Front half of a small toy robot's body shell, 100,000 a year. In mm: X left from the middle, Y up from the floor, Z forward from the seam.
- Back half: sockets 4 wide, 0.8 deep, for 2.3 screws at (±19, 129.4), (±8.5, 59).
- Neck spool along Y: journal 16.1, seat 3.4 high below Y 135.5, flange 22; lug 7 wide, points left, reaches 14.5, stops at ±30°.
- Arm journals along X at Y 123.5: 15.1, seat X 32 to 35, flange 19.2; lugs 4.4 wide, point down, reach 12.6, stop at ±45°. All have O-rings 0.45 proud. The arms' shoulder guards lie in the flanks from X 35.3 outward, and reach 14.6 from the axis there.
- Pelvis: 40 wide, Y 62.9 to 74.7, front at Z 13.4; above it a flange 32.1 wide, up to Y 82.5, with holes (±11, 78.5).
- Board: front at Z 16.7, holes (±21, 105); its lamp and infrared receiver look forward.
- Trim blades 3.6 × 1.1 at (±16, 115), (±14, 95.5), (0, 84), (0, 75).
- Switch side at Z −0.1, Y 98, left flank.
- Leg tops reach Y 84 and Z 15 beyond X 20, and swing ±12° about Y 69, Z −5.
- Pull on head or limb: 90 N. Twist on head or arm, against the stops: 0.34 N m.

Head, arms, pelvis and main board are all located by this shell, so the seats are moulded in and nothing is adjusted. It is injection moulded in ABS with a 2 mm wall, and all features draw along Z.

The half bores are 16.4 and 15.4 mm, 0.15 mm clear of the journals, so the O-rings are squeezed by 0.3 mm. Where the bores meet the seam they open at 20°, so that closing the shells doesn't nip the rings. Ribs beside the seats meet the lugs at 30° and 45°.

The pelvis drops into slots in two 1.6 mm cheeks, which take the legs' upward and downward loads off its two screws. The lower screw bosses are tied to the wall by ribs.

Window and badge share one recess, with slots through bosses for their blades. An opening behind the window lets lamp and infrared through. Arches over the hips clear the legs.

CAD program (CadQuery, mm):

```python
"""Torso front."""

import math
import cadquery as cq

FRONT = 1
BACK = -1
HANDS = (1, -1)  # left, right
WALL = 1.6
TORSO_WALL = 2
RIB = 1.2
DRAFT = 1
BOSS_DRAFT = 0.6
SHELL_DRAFT = 1.5
GAP, LEAD, RELIEF, CREASE = 0.15, 0.3, 0.5, 0.3
FAR = 50  # past every wall
PILOT_D = 1.9
BOSS_D = 4.6
SPIGOT_D = 3.8
SPIGOT_H = 0.8
STAKE = (3.6, 1.1)
STAKE_WALL = 1.4
HEAD_Z = 183.5
TRIM_SINK = 0.7
BOARD_T = 1.2
TORSO_TOP = 135.5
NECK_SWING = 30
SHOULDER_Z, SHOULDER_X, SHOULDER_SOCKET_R, SHOULDER_SWING = 123.5, 35, 15, 45
NECK_SEAT = 3.4
NECK_R = 8.05
NECK_PAD_HALF = 13.4
SHOULDER_SEAT = 3
SHOULDER_R = 7.55
SHOULDER_FLANGE_T = 2.6
NECK_FLANGE_T = 3
SEAM_LEAD, SEAM_LEAD_ANGLE = 0.4, 20  # where their bores meet the seam, so that the shells don't nip the O-rings
NECK_LUG, SHOULDER_LUG = (14.5, 7), (12.6, 4.4)  # reach and width
TORSO_BOTTOM = 55
TORSO_ROWS = tuple((y, -half, half, *rest) for y, half, *rest in (
    (TORSO_BOTTOM, 12, 11, 2.2, 9, 2.2), (56, 16.5, 15.5, 2.2, 12.5, 2.3), (59, 22.5, 22, 2.2, 18, 2.4), (63, 26, 26, 2.2, 21, 2.5),
    (71, 29.5, 29.5, 2.2, 23, 2.6), (80, 34.5, 31.5, 2.3, 24, 2.8), (88, 39, 32, 2.5, 25, 3), (98, 39.5, 32, 2.7, 25, 3.2),
    (110, 39.5, 31, 2.8, 25, 3.2), (120, 39.5, 27.5, 2.8, 24, 3.2), (128, 39.5, 22.5, 3, 22, 3.2), (132, 39, 19.5, 3, 20, 3.2),
    (134.5, 38, 16.5, 3, 17.5, 3.2), (TORSO_TOP, 36, 14.5, 3, 15, 3.2)))
TORSO_SCREWS, TORSO_PILOT = [(x * hand, y) for x, y in ((19, 129.4), (8.5, 59)) for hand in HANDS], 14.5
HIP_ARCH, HIP_ARCH_X = [(18, 45), (15.5, 87.5, 14.5)], 19.5
WINDOW = [(13, 121, 60), (28.5, 114, 3), (31, 103.5, 6), (28, 95.5, 3), (10, 89.5, 50)]
WINDOW_OPENING = [(17, 99.5, 3), (17, 108.5, 2), (8, 117, 3)]
WINDOW_PEGS = [((hand * x, y), seat) for x, y, seat in ((16, 115, 24.8), (14, 95.5, 27.8)) for hand in HANDS]
BADGE = [(11, 93), (11, 69), (8, 69), (6.5, 70.5)]
BADGE_PEGS = [((0, 84), 28.4), ((0, 75), 27)]
YOKE = [(17, 124), (22.5, 128), (34, 127.5), (33, 133.5)]
CHEST_CREASE = (30, 36, 103.7, 104.3)  # from the window's corner toward the flank
COLLAR_MARK = [(7.5, 126), (12.5, 130), (8, 130), (5.5, 128)]
SHIELD = [(31, 92), (24, 88, 3), (20.5, 73, 20), (12, 60.5, 9)]
BAR_HEIGHTS, BAR_X = [(72, 75), (75.5, 78), (78.5, 81), (81.5, 85)], (12.5, 15.5, 17)
VENT_X, VENT_PITCH, VENT_COUNT, VENT_Y, VENT_W = 22.5, 3, 3, (118.5, 122.5), 1
MAIN_BOARD_HOLE_X = 21
MAIN_BOARD_Y = 105
MAIN_BOARD_AT = 15.5
BOARD_PILOT = 26
SWITCH_H = 5
SWITCH_AT = (37.2, 98, -2.1)
PELVIS_Y = (62.9, 74.7)
PELVIS_FRONT = 13.4
PELVIS_PLATES = [(4.7, 7.7), (16, 20)]
PELVIS_HALF = PELVIS_PLATES[1][1]
PELVIS_SCREW = (11, 78.5)
PELVIS_PILOT = 26
PELVIS_RIB_X, PELVIS_RIB_TOP, PELVIS_SEAT = 16.3, 86, 0.1


def tan(angle):
    return math.tan(math.radians(angle))


def polar(radius, angle, centre=(0, 0)):
    return centre[0] + radius * math.cos(math.radians(angle)), centre[1] + radius * math.sin(math.radians(angle))


def running(steps):
    """The running totals of the steps, from 0."""
    totals = [0]
    for step in steps:
        totals.append(totals[-1] + step)
    return totals


def reached(marks, s):
    """How many of the rising marks lie at or below s."""
    return sum(mark <= s for mark in marks)


def together(parts):
    """Several bodies on one stack, for a single union or cut."""
    return cq.Workplane().newObject([solid for part in parts for solid in part.solids().vals()])


def both_sides(corners):
    """An outline that is symmetric about Y, from its half on +X."""
    return [*corners, *((-x, *rest) for x, *rest in reversed(corners) if x)]


def flipped(corners, hand):
    return [(hand * x, *rest) for x, *rest in corners]


def oblong(x0, x1, y0, y1, radius=0):
    return [(x0, y0, radius), (x1, y0, radius), (x1, y1, radius), (x0, y1, radius)]


def outline(corners, z=0, grow=0):
    """A wire at height z through corners (x, y) or (x, y, radius), set out by grow."""
    spots = [cq.Vector(c[0], c[1], z) for c in corners]
    hand = math.copysign(1, sum(a.cross(b).z for a, b in zip(spots, spots[1:] + spots[:1])))
    bends = []
    for k, here in enumerate(spots):
        before, after = (here - spots[k - 1]).normalized(), (spots[(k + 1) % len(spots)] - here).normalized()
        turn = hand * math.atan2(before.cross(after).z, before.dot(after))
        out = (before + after).cross(cq.Vector(0, 0, hand)).normalized()
        here = here + out * (grow / math.cos(turn / 2))
        if len(corners[k]) > 2 and corners[k][2]:
            radius = math.copysign(max(corners[k][2] + grow * math.copysign(1, turn), 0.1), turn)
            leg = radius * math.tan(turn / 2)
            bends.append((here - before * leg, here - out * (radius * (1 / math.cos(turn / 2) - 1)), here + after * leg))
        else:
            bends.append((here,))
    edges = []
    for last, bend in zip(bends[-1:] + bends, bends):
        edges.append(cq.Edge.makeLine(last[-1], bend[0]))
        if len(bend) > 1:
            edges.append(cq.Edge.makeThreePointArc(*bend))
    return cq.Wire.assembleEdges(edges)


def prism(corners, z0, z1, grow=0, draft=DRAFT):
    """An outline that has its size at z0 and narrows toward z1 by the draft; a negative draft widens it."""
    ends = [outline(corners, z0, grow), outline(corners, z1, grow - abs(z1 - z0) * tan(draft))]
    return cq.Workplane(obj=cq.Solid.makeLoft(ends, True))


def turned(profile, at=(0, 0)):
    """A profile (radius, z) revolved about the upright through at."""
    return cq.Workplane("XZ").polyline(profile).close().revolve(360, (0, 0, 0), (0, 1, 0)).translate((at[0], at[1], 0))


def post(d, at, tip, root, lead=0, draft=BOSS_DRAFT):
    """A round boss, peg or core pin: d across at its tip, with a lead-in, and thicker toward its root."""
    way, r = math.copysign(lead, root - tip), d / 2
    return turned([(0, tip), *([(r - lead, tip)] if lead else []), (r, tip + way), (r + abs(root - tip) * tan(draft), root), (0, root)], at)


def bore(d, at, mouth, floor, lead=LEAD, draft=0):
    """The room of a hole that is d across behind the lead-in at its mouth, and narrows by the draft."""
    way, r = math.copysign(1, floor - mouth), d / 2
    chamfered = [(r + lead + 0.1, mouth - 0.1 * way), (r, mouth + lead * way)] if lead else [(r, mouth - 0.1 * way)]
    return turned([(0, mouth - 0.1 * way), *chamfered, (r - abs(floor - mouth) * tan(draft), floor), (0, floor)], at)


def smooth(rows, count):
    """So many rows at even steps, on curves that pass through the given ones and never overshoot them."""
    steps = [math.hypot(b[0] - a[0], max(abs(v - u) for u, v in zip(a[1:4], b[1:4]))) for a, b in zip(rows, rows[1:])]
    rates = [[(v - u) / h for u, v in zip(a, b)] for a, b, h in zip(rows, rows[1:], steps)]
    slopes = [rates[0], *([2 * p * q / (p + q) if p * q > 0 else 0 for p, q in zip(a, b)] for a, b in zip(rates, rates[1:])), rates[-1]]
    marks, out = running(steps), []
    for i in range(count):
        s = marks[-1] * i / (count - 1)
        k = min(reached(marks, s), len(steps)) - 1
        t, h = (s - marks[k]) / steps[k], steps[k]
        out.append([(1 + 2 * t) * (1 - t) ** 2 * a + t * (1 - t) ** 2 * h * p + t * t * (3 - 2 * t) * b + t * t * (t - 1) * h * q
                    for a, b, p, q in zip(rows[k], rows[k + 1], slopes[k], slopes[k + 1])])
    return out


def inset(rows, wall):
    """The rows of the surface that lies one wall inside; a negative wall gives the one outside."""
    fine, first, last, out = smooth(rows, 1200), rows[0][0] + wall, rows[-1][0] - wall, []
    inner, outer = (min, max) if wall > 0 else (max, min)
    for k in range(61):
        along = first + (last - first) * (1 - math.cos(math.pi * k / 60)) / 2
        near = [(r, math.copysign(math.sqrt(max(wall ** 2 - (r[0] - along) ** 2, 0)), wall)) for r in fine if abs(r[0] - along) < abs(wall) + 1e-4]
        out.append((along, outer(r[1] + w for r, w in near), inner(r[2] - w for r, w in near), inner(r[3] - w for r, w in near),
                    min(near, key=lambda n: abs(n[0][0] - along))[0][4]))
    return out


def spaced(rows, count):
    """So many rows for a loft, closer together where the outline turns."""
    fine = smooth(rows, 400)
    ways = [[math.atan2(b[i] - a[i], b[0] - a[0]) for i in (1, 2, 3)] for a, b in zip(fine, fine[1:])]
    turns = [0, *(max(abs(q - p) for p, q in zip(a, b)) for a, b in zip(ways, ways[1:]))]
    run = running(1 + 60 * sum(t * max(1 - abs(j - k) / 16, 0) for j, t in enumerate(turns)) / 16 for k in range(len(turns)))
    return [fine[min(reached(run, run[-1] * k / (count - 1)) - 1, 399)] for k in range(count - 1)] + fine[-1:]


def section(row, side, base, lean):
    """Half a rounded outline that stands on the parting; its flanks lean in by the draft."""
    along, start, stop, high, full = row
    middle, half, high = (start + stop) / 2, (stop - start) / 2, high - base
    flank = high * tan(SHELL_DRAFT)
    spot = lambda across, z: cq.Vector(across, along - lean * z, side * z)
    turns = [k * math.pi / 400 for k in range(401)]
    power = 2 / full
    rise = [math.sin(t) ** power if 0 < k < 400 else 0 for k, t in enumerate(turns)]
    fine = [spot(middle + (half - flank * r) * math.copysign(abs(math.cos(t)) ** power, math.cos(t)), base + high * r) for t, r in zip(turns, rise)]
    run = running((b - a).Length for a, b in zip(fine, fine[1:]))
    points = [fine[0]]
    for k in range(1, 12):
        s = run[-1] * k / 12
        i = reached(run, s) - 1
        points.append(fine[i] + (fine[i + 1] - fine[i]) * ((s - run[i]) / (run[i + 1] - run[i])))
    points.append(fine[-1])
    ways = [(spot(-flank, way * high) - spot(0, 0)).normalized() * (run[-1] / 12) for way in (1, -1)]
    return cq.Wire.assembleEdges([cq.Edge.makeSpline(points, tangents=ways, parameters=list(range(13)), scale=False),
                                  cq.Edge.makeLine(fine[-1], fine[0])])


def body(rows, side, wall=0, count=28):
    """One half of a sculpted body, lofted along Y through rows (along, from, to, high, fullness).
    Fullness 2 is an ellipse, 4 nearly square. With a wall it is the room inside, which reaches past the parting."""
    rows = spaced(inset(rows, wall) if wall else rows, count)
    first, last = rows[0][0], rows[-1][0]
    sections = [section(r, side, -0.5 * bool(wall), tan(SHELL_DRAFT) * (2 * (r[0] - first) / (last - first) - 1)) for r in rows]
    return cq.Workplane(obj=cq.Solid.makeLoft(sections))


def half_of(rows, column):
    """Rows that hold both halves' height and fullness, for the first or second half."""
    return tuple((*r[:3], *r[3 + 2 * column:5 + 2 * column]) for r in rows)


def patch(skin, corners, side=1):
    """What lies of a body within an outline."""
    return prism(corners, 0, side * FAR, draft=0).intersect(skin)


def rib(corners, side, tip=-1):
    """A rib or pad that runs from its tip to the wall of a half shell."""
    return prism(corners, side * tip, side * FAR, draft=-BOSS_DRAFT)


def boss(at, side, tip=-1, d=BOSS_D):
    """A round boss that runs from its tip to the wall of a half shell."""
    return post(d, at, side * tip, side * FAR)


def spigot(at, side, meet=0):
    """The end of a screw boss, which enters the other half."""
    return post(SPIGOT_D, at, side * (meet - SPIGOT_H), side * (meet + 0.5), 0.2)


def pilot(at, side, depth, meet=0):
    return bore(PILOT_D, at, side * (meet - SPIGOT_H), side * depth, 0.2, BOSS_DRAFT)


def blade(at, size=STAKE, radius=0):
    (x, y), (long, wide) = at, size
    return oblong(x - long / 2, x + long / 2, y - wide / 2, y + wide / 2, radius)


def stake_boss(at, seat):
    return prism(blade(at, radius=0.1), seat, FAR, STAKE_WALL + 0.1, -BOSS_DRAFT)


def stake_slot(at, seat):
    return prism(blade(at), seat - 1, seat + FAR, 0.1, -BOSS_DRAFT)


def crease(floor, corners, side=1):
    """The room of a fine groove along an outline, above the skin of its floor."""
    return prism(corners, 0, side * FAR, draft=-BOSS_DRAFT).cut(floor)


def lug_corner(lug, swing):
    """Where the corner of a stop lug stands at the end of its swing: along the parting, and above it."""
    reach, width = lug
    return polar(width / 2, swing + 90, polar(reach, swing))


def torso_skin(side, wall=0):
    return body(half_of(TORSO_ROWS, side == BACK), side, wall, count=40)


front_skin = torso_skin(FRONT)


def chest(forward):
    """The front's skin moved forward, for relief, recesses and the panels in them."""
    return front_skin.translate((0, 0, forward))


def torso_ribs(side):
    """Seats and stops of neck and shoulders, which both halves have."""
    (neck_x, neck_z), (drop, arm_z) = lug_corner(NECK_LUG, NECK_SWING), lug_corner(SHOULDER_LUG, SHOULDER_SWING)
    seat, pad, top = SHOULDER_X - SHOULDER_SEAT, TORSO_TOP - NECK_SEAT, TORSO_TOP + FAR
    ribs = [rib(oblong(-NECK_PAD_HALF, NECK_PAD_HALF, pad, top), side),
            rib(oblong(neck_x - WALL / 2, neck_x + WALL / 2 + 0.1, pad - NECK_FLANGE_T - 0.3, top), side, neck_z + 0.02)]
    for hand in HANDS:
        ribs += [rib(flipped(oblong(seat, SHOULDER_X + 0.3, SHOULDER_Z - SHOULDER_SOCKET_R - WALL / 2, top), hand), side),
                 rib(flipped(oblong(seat - SHOULDER_FLANGE_T - 0.3, seat + 1, SHOULDER_Z - drop - WALL / 2, SHOULDER_Z - drop + WALL / 2), hand), side, arm_z + 0.02)]
    return ribs


def torso_openings(side):
    """Bores for neck and shoulders, the sockets for the shoulder guards, and the arches over the hips."""
    arm, head = (r + GAP + SEAM_LEAD for r in (SHOULDER_R, NECK_R))
    lead_in = lambda corners: prism(corners, 0, side * 2, draft=SEAM_LEAD_ANGLE)
    shoulder = lambda x: cq.Workplane(cq.Plane((x, SHOULDER_Z, 0), (0, 0, -side), (1, 0, 0)))
    arch = (prism(both_sides(HIP_ARCH), 0, FAR, draft=0).rotate((0, 0, 0), (0, 1, 0), 90)
            .intersect(prism(oblong(HIP_ARCH_X, 2 * FAR, 0, TORSO_TOP), 0, side * FAR)))
    socket = (shoulder(0).circle(SHOULDER_SOCKET_R).extrude(FAR)
              .intersect(prism(oblong(SHOULDER_X, 2 * FAR, 0, HEAD_Z), 0, side * FAR, draft=BOSS_DRAFT)))
    left = (arch.union(socket)
            .union(shoulder(SHOULDER_X - 2 * SHOULDER_SEAT).circle(SHOULDER_R + GAP).extrude(3 * SHOULDER_SEAT))
            .union(lead_in(oblong(SHOULDER_X - SHOULDER_SEAT - 1, SHOULDER_X + 1, SHOULDER_Z - arm, SHOULDER_Z + arm))))
    neck = (cq.Workplane(cq.Plane((0, TORSO_TOP - 2 * NECK_SEAT, 0), (0, 0, -side), (0, 1, 0)))
            .circle(NECK_R + GAP).extrude(3 * NECK_SEAT))
    return [left, left.mirror("YZ"), neck, lead_in(oblong(-head, head, TORSO_TOP - NECK_SEAT - 1, TORSO_TOP + 1))]


def switch_rib(side, tip):
    """One such rib in each shell holds the switch by its sides."""
    x, y, _ = SWITCH_AT
    return rib(oblong(x - SWITCH_H + 1, FAR, y - 0.5, y + 0.5), side, tip)


board_bosses = [(hand * MAIN_BOARD_HOLE_X, MAIN_BOARD_Y) for hand in HANDS]
seats = WINDOW_PEGS + BADGE_PEGS
lean = lambda y: BAR_X[1] + (BAR_X[2] - BAR_X[1]) * (y - BAR_HEIGHTS[0][0]) / (BAR_HEIGHTS[-1][1] - BAR_HEIGHTS[0][0])
bars = [flipped([(BAR_X[0], low), (lean(low), low), (lean(high), high), (BAR_X[0], high)], hand) for low, high in BAR_HEIGHTS for hand in HANDS]
vent_xs = [VENT_X + k * VENT_PITCH for k in range(VENT_COUNT)]
vents = [flipped(oblong(x - VENT_W / 2, x + VENT_W / 2, *VENT_Y), hand) for x in vent_xs for hand in HANDS]
pelvis_bosses = [(hand * PELVIS_SCREW[0], PELVIS_SCREW[1]) for hand in HANDS]
cheeks = [flipped(oblong(PELVIS_RIB_X, PELVIS_RIB_X + WALL, 0, PELVIS_RIB_TOP), hand) for hand in HANDS]
webs = [flipped(oblong(PELVIS_SCREW[0], PELVIS_RIB_X + 1, PELVIS_SCREW[1] - RIB / 2, PELVIS_SCREW[1] + RIB / 2), hand) for hand in HANDS]
cradle = oblong(-PELVIS_HALF, PELVIS_HALF, *PELVIS_Y)

room = (
    torso_skin(FRONT, TORSO_WALL)
    .cut(together(torso_ribs(FRONT)))
    .cut(together([*(rib(cheek, FRONT) for cheek in cheeks), switch_rib(FRONT, 0)]))
    .cut(together([rib(web, FRONT, PELVIS_FRONT + 0.3) for web in webs]))  # tie the pelvis's bosses to the cheeks
    .cut(together([rib(oblong(a - 1.8, a + 1.8, 0, b), FRONT) for a, b in TORSO_SCREWS[2:]]))  # join the lower bosses to the wall
    .cut(together([*(boss(at, FRONT) for at in TORSO_SCREWS), *(boss(at, FRONT, MAIN_BOARD_AT + BOARD_T) for at in board_bosses),
                   *(boss(at, FRONT, PELVIS_FRONT) for at in pelvis_bosses), *(stake_boss(at, seat) for at, seat in seats)]))
)
# one recess for window and badge
recess = (
    prism(both_sides(WINDOW), 1, FAR, GAP, 0)
    .union(prism(both_sides(BADGE), 1, FAR, GAP, 0))
    .cut(chest(-TRIM_SINK + 0.1))
)
shell = (
    front_skin
    .union(together([patch(chest(RELIEF), panel) for panel in (both_sides(YOKE), both_sides(SHIELD), *vents)]))
    .union(together([patch(chest(2 * RELIEF), mark) for mark in (both_sides(COLLAR_MARK), *bars)]))
    .cut(room)
    .cut(together([prism(cradle, PELVIS_FRONT, -1, PELVIS_SEAT, -BOSS_DRAFT),
                   prism(cradle, 2, -1, PELVIS_SEAT, -SEAM_LEAD_ANGLE)]))  # the cheeks' slots take the pelvis
    .cut(together([bore(PILOT_D, at, PELVIS_FRONT, PELVIS_PILOT, draft=BOSS_DRAFT) for at in pelvis_bosses]))
    .cut(together([crease(chest(-CREASE), flipped(oblong(*CHEST_CREASE), hand)) for hand in HANDS]))
    .cut(together(torso_openings(FRONT)))
    .union(together([spigot(at, FRONT) for at in TORSO_SCREWS]))
    .cut(together([pilot(at, FRONT, TORSO_PILOT) for at in TORSO_SCREWS]))
    .cut(together([bore(PILOT_D, at, MAIN_BOARD_AT + BOARD_T, BOARD_PILOT, draft=BOSS_DRAFT) for at in board_bosses]))
    .cut(recess)
    .cut(together([stake_slot(at, seat) for at, seat in seats]))
    .cut(prism(both_sides(WINDOW_OPENING), MAIN_BOARD_AT, FAR, draft=0))  # for the lamp and the infrared receiver
)

result = shell
```
